Four small grippers travel together under a lifting platform. This part joins them to their guides and to the cylinder that pushes them. Datum: the middle between the guides, with X along the travel.
- Two guide carriages sit above, over flat spacers, at Y ±60, each with four M4 threads on a 26 × 26 square.
- A steel driving block, 36 along X, 48 across and 10 deep, its upright corners rounded 5, hangs at the datum from the cylinder's slider. It may push and pull with 295 N, but must not load the guides sideways or vertically.
- The grippers hang below at X −117, Y ±30 and ±90. Each is 24 × 31, with two M4 threads 20 apart across the travel.
- The cylinder's end blocks, 46 across, clear the part's top by 3. The screws at Y ±20, one of each inner gripper, pass under one of them.
- The grippers with their fingers weigh 0.9 kg. The four branches weigh 1 kg, centred at X −267.
- The whole is lifted, so keep it light.

A single flat plate does all three jobs. I mill it from 10 mm 6061, 164 × 214, and anodise it.

The driving block goes into a window of 36.2 × 50. That leaves 0.2 of play along the travel, so the head stops where the cylinder does, and 2 across, so a misaligned cylinder cannot press on the guides. The block is free in height too.

Bending hardly matters: 8.8 N at 104 and 9.8 N at 254 from the nearest guide screws give 3.4 N m, or 1.4 MPa beside the window. The thickness comes from the driving block's depth and from the gripper screws. Their heads sink 4.5 into the top and leave 5.5 of metal beneath. The outer grippers end 1.5 inside the plate's edge. The corners are rounded 5.

CAD program (CadQuery, mm):

```python
"""Head plate."""

import cadquery as cq

BOTH = (-1, 1)
CLEAR = {3: 3.4, 4: 4.5, 5: 5.5, 6: 6.6, 8: 9}
COUNTERBORE = {4: (8, 4.5), 5: (10, 5.5), 6: (11, 6.5), 8: (15, 8.5)}
LANE_PITCH = 60
LANES = [(k - 1.5) * LANE_PITCH for k in range(4)]  # from the machine's middle
BLOCK = {15: (61.4, 39.4, 34, 28, (26, 26), 5), 20: (77.5, 50.5, 44, 30, (36, 32), 6)}  # length, steel length, width, height, holes, their depth
HEAD_RAIL_Y = 60
DOG, DOG_PLAY = (36, 48, 10), (0.2, 2, 1)  # the slider only pushes the head: it floats across and in height
HEAD_PLATE = (-132, 32, 214, 10)
CLAMP_X = -117
GRIPPER_HOLES = 20


def grid(across, along, middle=(0, 0)):
    """The four corners of a hole pattern."""
    return [(middle[0] + i * across / 2, middle[1] + j * along / 2) for i in BOTH for j in BOTH]


HEAD_BLOCK_BOLTS = [spot for s in BOTH for spot in grid(*BLOCK[15][4], (0, s * HEAD_RAIL_Y))]
CLAMP_BOLTS = [(CLAMP_X, lane + s * GRIPPER_HOLES / 2) for lane in LANES for s in BOTH]

x0, x1, length, thick = HEAD_PLATE
dog_window = (
    cq.Workplane("XY")
    .rect(DOG[0] + DOG_PLAY[0], DOG[1] + DOG_PLAY[1])
    .extrude(thick)
    .edges("|Z")
    .fillet(4.5)
)
plate = (
    cq.Workplane("XY", origin=(x0, 0, 0))
    .box(x1 - x0, length, thick, centered=(False, True, False))
    .edges("|Z")
    .fillet(5)
    .cut(dog_window)
    .faces(">Z")
    .workplane(origin=(0, 0, thick))
    .pushPoints(HEAD_BLOCK_BOLTS)
    .hole(CLEAR[4])
    .faces(">Z")
    .workplane(origin=(0, 0, thick))
    .pushPoints(CLAMP_BOLTS)
    .cboreHole(CLEAR[4], *COUNTERBORE[4])
)

result = plate
```
